- Fills the gap between a drone's tail cone and its removable left tail panel, and locks the panel on.
- Datum: the nose of the panel's inner end; distances aft along its chord.
- The panel rises 33° above level. Its end is a symmetric section, 264 mm long and about 30 mm thick.
- The cone is double-curved and narrows aft. The gap is under 10 mm at the nose and nearly 30 mm at the tail.
- Two 12 mm tubes slide through at 70 and 126 mm, into bulkheads that take the bending. Each has a 3.2 mm cross hole, 7 mm inboard of the panel's end.
- A 9 mm round servo connector sits at 98 mm.
- Pull on the panel: 13 N at 3 g.
- The panel is removed for transport with one hand tool.
- 120 a year, outdoors.

One side has to match a flat panel end and the other a double-curved cone, with nut pockets between them. At 120 a year a printed nylon piece does this without a tool, so I print it in PA12 and paint it.

The outside starts at the panel's own section and flares towards the cone. The inner side is cut to the cone's surface, with 0.1 mm for glue.

The tube holes are 12.3 mm, so the panel slides on by hand. An M3 screw crosses each tube 7 mm inboard. Its head lies in a 6.6 mm recess and its lock nut in a hexagonal pocket below. The pocket is open underneath, so the nut is glued in, with its thread kept clean; otherwise the screw would push it out. Then one driver is enough. The pull is only 13 N, and bending goes past this piece into the bulkheads.

Two 40 x 15 mm slots ahead of and behind the tubes save material. A 9.2 mm hole holds the connector.

The model, in CadQuery:

```python
"""Left tail root. The fairing between the cone and a tail panel. It guides the panel's two tubes and takes their locking screws."""

import math
import cadquery as cq

LEFT, RIGHT = 1, -1
UPPER, LOWER = 1, -1
SKIN = 0.95
GLUE = 0.1  # the bond line under a skin
DRAFT, LIP = 1.5, 0.5  # the tool's draft; the radius inside a trailing edge
HULL = [(0, 5, 210, 220, 2), (15, 38, 183, 254, 2.2), (40, 61, 162, 282, 2.3), (80, 83, 144, 311, 2.3), (150, 107, 128, 344, 2.4),
        (250, 128, 119, 370, 2.5), (350, 140, 115, 384, 2.5), (500, 147, 112, 394, 2.5), (650, 148, 111, 397, 2.5),
        (800, 147, 114, 394, 2.5), (950, 141, 127, 389, 2.5), (1100, 126, 153, 385, 2.4), (1280, 99, 194, 380, 2.3),
        (1400, 79, 221, 377, 2.3), (1550, 58, 250, 372, 2.2), (1700, 45, 274, 368, 2.1), (1820, 36.5, 290.5, 363.5, 2), (2000, 36, 291, 363, 2)]

# x, leading edge, trailing edge, thickness inside the skins
TAIL = ((0, 0, 264, 27.5), (400, 139, 322, 19), (445, 155, 328, 17), (470, 168, 332, 14.5), (487, 187, 334, 11), (499, 218, 336, 6), (505, 262, 337, 1.1))
TAIL_AT, TAIL_RISE = (64, 1499, 344), 33
TAIL_TUBES = ((70, 137), (126, 272))
TAIL_TUBE_D = 12
TAIL_LOCK_X = -7
TAIL_LEAD_Y = 98
TAIL_LOCK_Z = (12, -8)
TAIL_FRAME = cq.Location(TAIL_AT) * cq.Location((0, 0, 0), (0, 1, 0), -TAIL_RISE)


def between(rows, at):
    """The row at any place, on curves that pass through the given rows and never overshoot them."""
    rates = [[(v - u) / (b[0] - a[0]) for u, v in zip(a, b)] for a, b in zip(rows, rows[1:])]
    slopes = [rates[0], *([2 * p * q / (p + q) if p * q > 0 else 0 for p, q in zip(a, b)] for a, b in zip(rates, rates[1:])), rates[-1]]
    k = max(0, min(len(rows) - 2, sum(r[0] <= at for r in rows) - 1))
    h = rows[k + 1][0] - rows[k][0]
    t = (at - rows[k][0]) / h
    return [(1 + 2 * t) * (1 - t) ** 2 * a + t * (1 - t) ** 2 * h * p + t * t * (3 - 2 * t) * b + t * t * (t - 1) * h * q
            for a, b, p, q in zip(rows[k], rows[k + 1], slopes[k], slopes[k + 1])]


def curve(points, ways):
    return cq.Edge.makeSpline(points, tangents=ways, parameters=list(range(len(points))), scale=False)


def end_way(points):
    """The direction in which a curve through the points ends."""
    a, b, c = points[-3:]
    return (a - b * 4 + c * 3) / 2


def blunt(rows, at):
    """A row of a body with a round nose at 0."""
    return between([(math.sqrt(r[0] + 0.3), *r[1:]) for r in rows], math.sqrt(at + 0.3))[1:]


def arch(half, high, n, at):
    """Half of a superellipse that leans in from its feet by the draft; at(u, v) places it."""
    lean, points = math.tan(math.radians(DRAFT)), []
    for k in range(17):
        c, s = math.cos(k * math.pi / 16), abs(math.sin(k * math.pi / 16))
        r = (abs(c) ** n + s ** n) ** (-1 / n)
        points.append(((half - lean * high * r * s) * r * c, high * r * s))
    step = points[1][1]
    points[0], points[-1] = (half, 0), (-half, 0)
    return curve([at(u, v) for u, v in points], [at(-lean * step, rise) - at(0, 0) for rise in (step, -step)])


def hull_section(y):
    w, z0, z1, n = blunt(HULL, y)
    mid, half = (z0 + z1) / 2, (z1 - z0) / 2
    return cq.Wire.assembleEdges([arch(half, w, n, lambda u, v, side=side: cq.Vector(side * v, y, mid + side * u))
                                  for side in (LEFT, RIGHT)])


def hull():
    """The fuselage's outer body."""
    stations = [HULL[-1][0] * (0.6 * (k / 43) ** 2 + 0.4 * (k / 43) ** 1.5) for k in range(44)]
    return cq.Solid.makeLoft([hull_section(y) for y in stations])


def ordinate(u, thickness, side):
    """A symmetric NACA four-digit section of chord 1."""
    return side * 5 * thickness * (0.2969 * math.sqrt(u) - 0.126 * u - 0.3516 * u ** 2 + 0.2843 * u ** 3 - 0.1036 * u ** 4)


def foil(x, lead, trail, thickness):
    """Points from the trailing edge along the underside, round the nose and back."""
    shares = [1 - math.cos(k * math.pi / 24) for k in range(13)]
    chord, path = trail - lead, [(u, LOWER) for u in shares[:0:-1]] + [(u, UPPER) for u in shares]
    return [cq.Vector(x, lead + u * chord, chord * ordinate(u, thickness, side) + side * LIP * u) for u, side in path]


def panel_ring(x):
    """The tail panel's section at x, inside the skins."""
    _, lead, trail, thickness = between(TAIL, x)
    lead, trail = lead + SKIN, trail - SKIN - LIP
    return foil(x, lead, trail, thickness / (trail - lead))


def outer_ring(x, more=0.0):
    """The section at x, outside the skin and further out by more."""
    ring, before, after, out = panel_ring(x), panel_ring(x - 0.05), panel_ring(x + 0.05), []
    for k, p in enumerate(ring):
        normal = (after[k] - before[k]).cross(ring[min(k + 1, len(ring) - 1)] - ring[max(k - 1, 0)]).normalized()
        flat = cq.Vector(0, normal.y, normal.z)
        out.append(p + flat * ((SKIN + more) / flat.dot(flat)))
    return out


def foil_wire(ring):
    """A whole section with a round trailing edge."""
    k = len(ring) // 2
    nose, gap = (ring[k + 1] - ring[k - 1]) / 2, ring[-1] - ring[0]
    aft = ((ring[0] + ring[-1]) / 2 - ring[k]).normalized()
    nose = nose - aft * nose.dot(aft)
    return cq.Wire.assembleEdges([
        curve(ring[:k + 1], [end_way(ring[::-1]) * -1, nose]),
        curve(ring[k:], [nose, end_way(ring)]),
        cq.Edge.makeThreePointArc(ring[-1], ring[0] + gap / 2 + aft * (gap.Length / 2), ring[0]),
    ])


rings = [[p + cq.Vector(x, 0, 0) for p in outer_ring(0, swell)] for x, swell in ((-0.3, 0), (-12, 1), (-48, 5))]
root = cq.Workplane(obj=cq.Solid.makeLoft([foil_wire(ring) for ring in rings]))
root = root.cut(cq.Workplane(obj=hull().moved(cq.Location((GLUE, 0, 0)) * TAIL_FRAME.inverse)))

root = root.cut(
    cq.Workplane("YZ")
    .pushPoints([(y, 0) for y, _ in TAIL_TUBES]).circle(TAIL_TUBE_D / 2 + 0.15)
    .pushPoints([(TAIL_LEAD_Y, 0)]).circle(4.6)
    .pushPoints([(38, 0), (168, 0)]).slot2D(40, 15)
    .extrude(-60)
)

locks = [(TAIL_LOCK_X, y) for y, _ in TAIL_TUBES]
root = root.cut(cq.Workplane("XY", origin=(0, 0, TAIL_LOCK_Z[0])).pushPoints(locks).circle(1.7).extrude(-40))
root = root.cut(cq.Workplane("XY", origin=(0, 0, TAIL_LOCK_Z[0])).pushPoints(locks).circle(3.3).extrude(8))

# pockets for M3 nuts
root = root.cut(
    cq.Workplane("XY", origin=(0, 0, TAIL_LOCK_Z[1]))
    .pushPoints(locks).polygon(6, 2 * 2.9 / math.cos(math.pi / 6))
    .extrude(-12)
)

result = root
```
